This is the finger pull along the top of a narrow tool drawer, three to a chest, so 30,000 a year. Wider drawers will need the same pull in other lengths.

The drawer front is 0.6 mm steel, 168 mm long. Its top edge forms a ledge that runs 11.75 mm forward from the panel and ends in a lip hanging down 5.75 mm from the ledge's top. The pull must hold on to that lip without fixings of its own. Plastic caps close both ends and stop it moving sideways; they are 13.5 mm high, their tops 1.25 above the ledge and their fronts 1.25 ahead of the lip. The pull should finish flush with them.

Fingers hook behind its lower edge and may tug a locked drawer with 100 N. Oil and damp are normal.

A constant section in several lengths points to an extrusion: 6063-T6 aluminium with a 1 mm wall, sawn to 168 mm and anodised against damp and oily hands.

The section lies over the ledge and hooks up behind the lip. Its groove is 1.1 mm wide for the 0.6 mm lip, so there is 0.25 mm of play on each side, and it slides on from one end. The hook rises 2.4 mm from the groove's floor, enough to hold the lip while the section stays open and simple to extrude.

The front is 13.5 mm high, flush with the caps. A small flange along the bottom gives the fingers a broad edge and leaves 9.9 mm to the drawer's panel.

With 100 N spread over an 80 mm hand, the wall below the hook bends with a lever of 4.75 mm: 475 Nmm / 13.3 mm³ = 36 MPa, far below yield.

CAD program (FreeCAD, mm):

```python
"""Small pull."""

import FreeCAD as App
import Part
from FreeCAD import Vector

THIN = 0.6
CHEST_W = 533  # the chest's width
COLUMN = (CHEST_W - THIN) / 3  # from one small drawer to the next
PULL_H = 13.5
PULL_WALL = 1
PULL_PLAY = 0.25
LIP = 7
GROOVE = PULL_WALL + THIN + 2 * PULL_PLAY
SMALL_WIDTH = CHEST_W - 10 - 2 * COLUMN


def pull_section():
    """Lies over the front's top edge and hooks under its lip.

    Its origin is at the caps' top front edge, 1.25 above the ledge and 1.25 ahead of the lip; LIP is measured down from there.
    """
    w, floor = PULL_WALL, -LIP - PULL_PLAY
    points = [(0, 0), (0, -PULL_H), (GROOVE + w, -PULL_H), (GROOVE + w, w - PULL_H), (w, w - PULL_H), (w, floor - w), (GROOVE + w, floor - w),
              (GROOVE + w, floor + 2.4), (GROOVE, floor + 2.4), (GROOVE, floor), (w, floor), (w, -w), (4, -w), (4, 0), (0, 0)]
    return Part.Face(Part.makePolygon([Vector(0, y, z) for y, z in points]))


def make_pull(width):
    section = pull_section().translated(Vector(-width / 2, 0, 0))
    pull = section.extrude(Vector(width, 0, 0))
    # the two long edges of the front
    front = [e for e in pull.Edges if abs(e.CenterOfMass.x) < 1e-6 and abs(e.CenterOfMass.y) < 1e-6]
    return pull.makeFillet(PULL_WALL, front)


result = make_pull(SMALL_WIDTH)
Part.show(result)
```
